Two mitre gears meet inside a robot's wrist. This part holds the shaft of one of them, so that gear, shaft and bearings go in and out together.

Distances are along this shaft from the point where both shafts cross.
- Two 688 bearings (16 mm outside, 5 wide) at 20 to 25 and 46 to 51 mm, bonded in, with a loose spacer between.
- The gear's hub, 16 mm across, ends at 18.5.
- A shaft collar, 10 mm across, starts at 51.
- The wrist body has a 30 mm bore and a face at 46 with four M3 threads on a 38 mm circle. Above it is a 48 mm recess up to 58.
- Shims of 0.3 to 0.7 mm on that face set the gears' mesh.
- 0.54 N m, 5,000 rpm; 100 a year.

The mesh is found by trial, so this part must slide out and return to the same place. I make it a flanged sleeve, turned from C45. It guides on a 29.96 mm land, 10.5 mm long, in the body's 30 mm bore. Below that it is relieved to 28 mm, so it does not bind on the way in.

One straight bore of 16.04 mm takes both bearings, which keeps them in line and leaves room for adhesive. A 3 mm lip at the top stops the upper one. Its 14 mm hole clears the collar. The lower end stops at 19 mm, half a millimetre above the gear's hub, and is 24.98 mm across.

The flange's underside lies at 46.5 mm, to suit a middle shim of 0.5. The flange is 46 mm across and 3.5 thick, and goes into the recess with room for the screw heads.

The part in build123d (millimetres):

```python
"""Twist carrier."""

import math
from collections import namedtuple
from build123d import *

CLEAR = {3: 3.4, 4: 4.5, 5: 5.5, 6: 6.6, 8: 9, 10: 11, 12: 13.5, 16: 18, 20: 22}
SLIP = 0.04
BOND = 0.04
FRAME_HALF = 46
BODY_FLAT = 26
SIDE_BEARING, SHAFT_BEARING, SHAFT_BEARING_Z = (25, 37, 7), (8, 16, 5), (20, 46)  # 6805 and 688
Carrier = namedtuple("Carrier", "pilot_d flange_d")
TWIST_CARRIER = Carrier(30, 46)
CARRIER_PCD = 38
SHIM_T = 0.5  # each mitre gear seats on its bearing; a shim under its carrier, picked from 0.3 to 0.7, sets the mesh
TRUNNION_D = SIDE_BEARING[0] - 0.02
SIDE_FLOAT = 1


def polar(r, angle):
    return (r * math.cos(math.radians(angle)), r * math.sin(math.radians(angle)))


def ring(d, count, start=0, centre=(0, 0)):
    return [(centre[0] + x, centre[1] + y) for x, y in (polar(d / 2, start + 360 * k / count) for k in range(count))]


CENTRE = [(0, 0)]


def rod(d, z0, z1, points=CENTRE, at=Location(), mode=Mode.ADD):
    """Cylinders from z0 to z1 in the frame at."""
    with Locations(*[at * Pos(x, y, (z0 + z1) / 2) for x, y in points]):
        Cylinder(d / 2, abs(z1 - z0), mode=mode)


def drill(d, z0, z1, points=CENTRE, at=Location()):
    rod(d, z0, z1, points, at, Mode.SUBTRACT)


def broken(profile, size):
    """A lathe profile (radius, z) with a chamfer on each square outside corner."""
    turn = sum(a[0] * b[1] - b[0] * a[1] for a, b in zip(profile, profile[1:] + profile[:1]))
    out = []
    for a, b, c in zip(profile[-1:] + profile[:-1], profile, profile[1:] + profile[:1]):
        u, v = Vector(b) - Vector(a), Vector(c) - Vector(b)
        if size and b[0] > 0 and u.cross(v).Z * turn > 0 and abs(u.dot(v)) < 1e-6 and min(u.length, v.length) > 2.4 * size:
            out += [tuple(Vector(b) + w.normalized() * size)[:2] for w in (-u, v)]
        else:
            out.append(b)
    return out


def turn(profile, edge=0, at=Location(), mode=Mode.ADD):
    """Revolves a profile of (diameter, z)."""
    with BuildSketch(Plane(at * Rot(90, 0, 0))) as half:
        Polygon(*broken([(d / 2, z) for d, z in profile], edge), align=None)
    revolve(half.sketch, Axis.Z.located(at), mode=mode)


CARRIER_SCREWS = ring(CARRIER_PCD, 4)


def carrier_profile(size, stock=0):
    """Holds a mitre shaft's two bearings; z from the wrist centre. stock: left on the nose for grinding."""
    nose, seat = BODY_FLAT - SIDE_BEARING[2], SHAFT_BEARING_Z[1] + SHAFT_BEARING[2]
    inside, outside, shoulder, flange = SHAFT_BEARING[1] + BOND, TRUNNION_D + stock, BODY_FLAT + SIDE_FLOAT, FRAME_HALF + SHIM_T
    return [(inside, nose), (outside, nose), (outside, shoulder), (28, shoulder), (28, 36), (size.pilot_d - SLIP, 36),
            (size.pilot_d - SLIP, flange), (size.flange_d, flange), (size.flange_d, FRAME_HALF + 4), (26, FRAME_HALF + 4), (26, seat + 3),
            (14, seat + 3), (14, seat), (inside, seat)]


with BuildPart() as part:
    turn(carrier_profile(TWIST_CARRIER), 0.4)
    drill(CLEAR[3], FRAME_HALF, FRAME_HALF + 4, CARRIER_SCREWS)

result = part.part
```
